In a robot's elbow, a small motor drives the hollow input sleeve of the reducer that rolls the forearm. This part sits on that sleeve and takes the motor's torque.

The datum is the sleeve's shoulder, 58 mm across.
- The seat beyond it is 49.98 mm in diameter. A circlip for a 50 mm shaft bears 16 mm from the shoulder.
- A key 8 mm wide and 15 long stands 2.5 mm proud of the seat.
- The motor's pinion has 23 straight teeth of module 2 and 20°, is 18 mm wide, and overlaps the 16 mm by 1 mm at each end. Its axis is 83 mm away.
- The pinion brings 3.2 N m continuous and 9.6 N m peak, both ways, at up to 3,540 rpm.
- Mesh backlash is 0.1 mm, half of it from this part.
- Another gear turns 22 mm from the shoulder. Its own pinion, 54 mm across the tips and with its axis also 83 mm away, begins 21 mm from the shoulder. The housing's bore is at least 174 mm across, on the sleeve's axis.
- Grease lubrication; 300 a year.

Centres 83 mm apart at module 2 take 83 teeth together. The pinion has 23, which leaves 60 here and a reduction of 2.61. The tips measure 124 mm, well inside the housing.

Shoulder and circlip settle the width at 16 mm. That leaves 6 mm to the next gear, of which the circlip takes 2, and 5 mm to that gear's pinion, whose teeth reach 6 mm inside this wheel's tips. The wheel is a plain disc without hub or web: it can be hobbed straight through and has the same face on both sides.

The peak tooth force is 9.6/0.023 = 417 N, roughly 30 MPa at the root, so strength isn't the issue; keeping the backlash small over years of reversals is. I use 16MnCr5, case-hardened, with bore and flanks ground afterwards and each tooth thinned by 0.05 mm. The 50 mm bore has 0.02 mm of play on its seat, and the broached keyway clears the key's top by 0.3 mm.

The part in CadQuery (millimetres):

```python
"""Roll wheel."""

import math
import cadquery as cq

LEAD_IN = 0.5
KEYS = {12: (4, 4, 2.5), 19: (6, 6, 3.5), 20: (6, 6, 3.5), 24: (8, 7, 4), 28: (8, 5, 2.5), 35: (10, 8, 5), 50: (8, 5, 2.5)}
MODULE = 2
PAIR_TEETH = 83
PINION = {"Roll": 23, "Tilt": 25, "Spin": 32}
WHEEL = {axis: PAIR_TEETH - teeth for axis, teeth in PINION.items()}
SPUR_BACKLASH = 0.025
WHEEL_FACE = 16
WHEEL_BORE = {"Roll": 50, "Tilt": 28, "Spin": 12}


def polar(radius, angle):
    return radius * math.cos(math.radians(angle)), radius * math.sin(math.radians(angle))


def keyway_top(d):
    _, height, depth = KEYS[d]
    return d / 2 + height - depth + 0.3


def half_gap(module, teeth, radius, backlash):
    """Half the angle between two involute flanks of 20 degrees, at that radius."""
    pitch, pressure = module * teeth / 2, math.radians(20)
    roll = math.acos(min(1, pitch * math.cos(pressure) / radius))
    return math.degrees((math.pi * module / 2 + backlash) / (2 * pitch) - math.tan(pressure) + pressure + math.tan(roll) - roll)


def tooth_gap(module, teeth, backlash, width):
    """One gap, about the x axis."""
    pitch = module * teeth / 2
    root, tip = pitch - 1.25 * module, pitch + 1.15 * module
    flank = [polar(r, half_gap(module, teeth, r, backlash)) for r in (root, (3 * root + 2 * tip) / 5, tip)]
    opposite = [(x, -y) for x, y in flank]
    return (
        cq.Workplane("XY")
        .moveTo(*flank[0])
        .threePointArc(flank[1], flank[2])
        .lineTo(tip + module, 0)
        .lineTo(*opposite[2])
        .threePointArc(opposite[1], opposite[0])
        .close()
        .extrude(width)
    )


def tip_diameter(module, teeth):
    return module * (teeth + 2)


teeth = WHEEL["Roll"]
width = WHEEL_FACE
hole = WHEEL_BORE["Roll"]

gear = (
    cq.Workplane("XY")
    .circle(tip_diameter(MODULE, teeth) / 2)
    .circle(hole / 2)
    .extrude(width)
    .edges("%CIRCLE")
    .chamfer(LEAD_IN)
)

gap = tooth_gap(MODULE, teeth, SPUR_BACKLASH * MODULE, width).val()
gaps = (
    cq.Workplane("XY")
    .polarArray(0, 180 / teeth, 360, teeth)
    .eachpoint(lambda loc: gap.moved(loc))
)
keyway = cq.Workplane("XY").box(keyway_top(hole), KEYS[hole][0], width, centered=(False, True, False))

result = gear.cut(gaps).cut(keyway)
```
